- Carries the mains inlet and the breaker behind a centrifuge's rear panel, and keeps drips that run down the panel off both.
- Positions in mm: x from the centre line to the user's left, z above the bench.
- Rear panel: 1.5 thick; this part lies on its inner face. A slot 60 × 4 at (105, 87.3) leads outside.
- Inlet, IEC 60320 C14: body 20 × 27.5 at (90.5, 57), M3 screws 40 apart, one above the other.
- Breaker: snap-in, 21.5 × 44 at (119.5, 56.5). Its catches grip 3 in all, panel included. The rocker stands 9 out of the panel and is pressed with 7.5 N.
- Outside, the two cover x 79 to 132, up to z 82.5.
- An M4 earth stud is welded on at (72, 65).
- Room: x up to 162, z from 31.
- The plug is pushed and pulled by hand.
- 3,000 a year.

The breaker's catches need 3 mm of grip and the panel gives 1.5 mm, so this plate is 1.5 mm too. It is laser-cut from 304 stainless and bent once. Left bare, it takes the welded earth stud and touches the panel metal to metal.

The flat part is 90 × 52 mm. It leaves a web of 8 mm between the two cut-outs, and room outside them for four 3 mm blind rivets that hold it to the panel.

The top edge is bent into a lip that passes out through the panel's slot and serves as a drip hood. It is 58 mm wide, from x 76 to 134, so it covers inlet and breaker with at least 2 mm over at each end. It reaches nearly 13 mm out of the panel, past the 9 mm of the rocker. It falls by 18° so that water runs to its edge and drops clear. Its two free corners are rounded to 2 mm, because hands reach under it for the plug.

The hood alone would not keep all drips out. It leaves the slot open by 0.9 mm above it and by 1 mm at each end, and the crest of the bend is flush with the panel's outer face, so water could creep in and run down the back of the plate to the live terminals. A bead of neutral-cure silicone, about 3 mm wide, therefore closes the slot from outside, along its whole top edge and round both ends. It is laid once the plate is riveted on, so that none gets between the metals that must touch.

The part in FreeCAD (millimetres):

```python
"""Inlet plate."""

import FreeCAD as App
import Part
from FreeCAD import Vector
from math import cos, radians, sin, tan

SIDES = (-1, 1)
CLEAR = {3: 3.4, 4: 4.5, 5: 5.5, 6: 6.6}


def polar(r, angle):
    return r * cos(radians(angle)), r * sin(radians(angle))


SHEET, BEND_R = 1.5, 1.5
REAR = -180
INLET_AT = (90.5, 57)
INLET_CUT = (20, 27.5)
INLET_PITCH = 40
BREAKER_AT = (119.5, 56.5)
BREAKER_CUT = (21.5, 44)
HOOD_X, HOOD_W, HOOD_Z, HOOD_L, HOOD_ANGLE = 105, 58, 88.5, 15.5, 18
RIVETS = [(HOOD_X + s * 38.5, z) for s in SIDES for z in (53, 77.5)]


def block(at, size, start, end, r=0):
    """A block centred on at in x and z, from start to end in y, its corners rounded by r."""
    (x, z), (w, h) = at, size
    b = Part.makeBox(w, end - start, h, Vector(x - w / 2, start, z - h / 2))
    if r:
        b = b.makeFillet(r, [e for e in b.Edges if abs(e.Length - (end - start)) < 0.01])
    return b


def bent_hood():
    """The hood of bent sheet, before its corners are rounded."""
    x = HOOD_X - HOOD_W / 2
    turn = 90 + HOOD_ANGLE
    setback = (BEND_R + SHEET / 2) * tan(radians(turn / 2))
    centre = Vector(x, REAR - BEND_R, HOOD_Z - setback)
    flat = Vector(0, *polar(HOOD_L - setback, 180 + HOOD_ANGLE))

    def bend(r):
        return [centre + Vector(0, *polar(r, a)) for a in (0, turn / 2, turn)]

    outer, inner = bend(BEND_R + SHEET), bend(BEND_R)
    low_outer = Vector(x, REAR + SHEET, HOOD_Z - 8)
    low_inner = Vector(x, REAR, HOOD_Z - 8)
    section = Part.Wire([
        Part.LineSegment(low_outer, outer[0]).toShape(),
        Part.Arc(*outer).toShape(),
        Part.LineSegment(outer[2], outer[2] + flat).toShape(),
        Part.LineSegment(outer[2] + flat, inner[2] + flat).toShape(),
        Part.LineSegment(inner[2] + flat, inner[2]).toShape(),
        Part.Arc(inner[2], inner[1], inner[0]).toShape(),
        Part.LineSegment(inner[0], low_inner).toShape(),
        Part.LineSegment(low_inner, low_outer).toShape(),
    ])
    return Part.Face(section).extrude(Vector(HOOD_W, 0, 0))


def mains_cutouts():
    start, end = REAR - 1, REAR + SHEET + 1
    holes = [(INLET_AT[0], INLET_AT[1] + s * INLET_PITCH / 2, CLEAR[3] / 2) for s in SIDES]
    holes += [(x, z, 1.55) for x, z in RIVETS]
    cuts = [
        block(INLET_AT, INLET_CUT, start, end, 2),
        block(BREAKER_AT, BREAKER_CUT, start, end),
    ]
    cuts += [Part.makeCylinder(r, end - start, Vector(x, start, z), Vector(0, 1, 0)) for x, z, r in holes]
    return cuts


y, tip = REAR + SHEET / 2, polar(HOOD_L, 180 + HOOD_ANGLE)
hood = bent_hood()  # once riveted on, it is sealed into the panel's slot with silicone, from outside
hood = hood.makeFillet(2, [e for e in hood.Edges if e.CenterOfMass.y < y + tip[0] + 0.1 and abs(e.Length - SHEET) < 0.01])
plate = block((HOOD_X, BREAKER_AT[1] + 1), (90, 52), REAR, REAR + SHEET, 3)

result = plate.fuse(hood).removeSplitter().cut(mains_cutouts())
Part.show(result)
```
